- Gives a thin-walled ABS tray pan something to be screwed to, or located by, in a robot's shelf frame.
- The pan's flat underside lies 15 above the frame's 1 mm bottom sheet. The block fills that gap.
- On two of the three trays a 3.9 x 13 thread-forming screw comes up through the sheet into each of four blocks. On the third tray, which has no sheet, four blocks only stand beside the frame's tubes to locate a loose pan. The front two also stand 0.5 behind the frame's 15 high front bar, which takes the push when the robot brakes; there the pan's rounded lower edge begins 2.2 behind the block's front face.
- Load: up to 40 kg on a pan, braked at up to 3 m/s², pushes 120 N sideways on as few as two blocks.
- Room: 25 x 20 in plan.
- Spilled liquid and alcohol wipes may reach it.
- 2,400 a year.

The pan is ABS, so an ABS block can be solvent bonded to it without a separate adhesive. The block is sawn from 15 mm square bar and drilled; a shape this plain would not repay a mould.

It is 20 long and 15 high, which exactly fills the gap, so tightening the screw does not pull the pan's floor down. The bonded face is 20 x 15 = 300 mm², but the two front locating blocks, which take the braking push, reach 2.2 under the pan's rounded edge, so only 20 x 12.8 = 256 mm² is bonded there. Half of the 120 N is 60 N, or 0.23 MPa of shear on that bond. The push acts at half the block's height, 7.5 below the bond, and this 450 N mm on 20 x 12.8² / 6 = 546 mm³ adds 0.8 MPa of pull at the bond's front edge. A sound solvent joint in ABS holds several MPa.

One 3.1 hole runs right through, as the pilot for the 3.9 screw. About 6 of plastic remains on its thinner sides, so the forming thread does not split the block. After the 1 mm sheet, 12 of the screw's length is in the plastic. The locating blocks are the same piece with the hole unused.

CAD program (build123d, mm):

```python
"""Screw block."""

from build123d import *

DOWN = (0, 0, -1)
ON_END = (Align.CENTER, Align.CENTER, Align.MIN)
PILOT = {2.2: 1.7, 2.9: 2.3, 3.9: 3.1}  # for thread-forming screws
BLOCK_L, BLOCK_W = 20, 15  # bonded screw blocks


def aim(point, way):
    """A place at point whose z looks along way."""
    return Location(Plane(origin=point, z_dir=way))


def holes(points, d, depth, way=DOWN):
    """Holes that start at the points and run along way."""
    with Locations(*[aim(p, way) for p in points]):
        Cylinder(d / 2, depth, align=ON_END, mode=Mode.SUBTRACT)


def through(points, d, top):
    """Upright holes from z = top down to z = 0."""
    holes([(x, y, top) for x, y in points], d, top)


with BuildPart() as lump:
    Box(BLOCK_L, BLOCK_W, BLOCK_W, align=ON_END)
    through([(0, 0)], PILOT[3.9], BLOCK_W)

result = lump.part
```
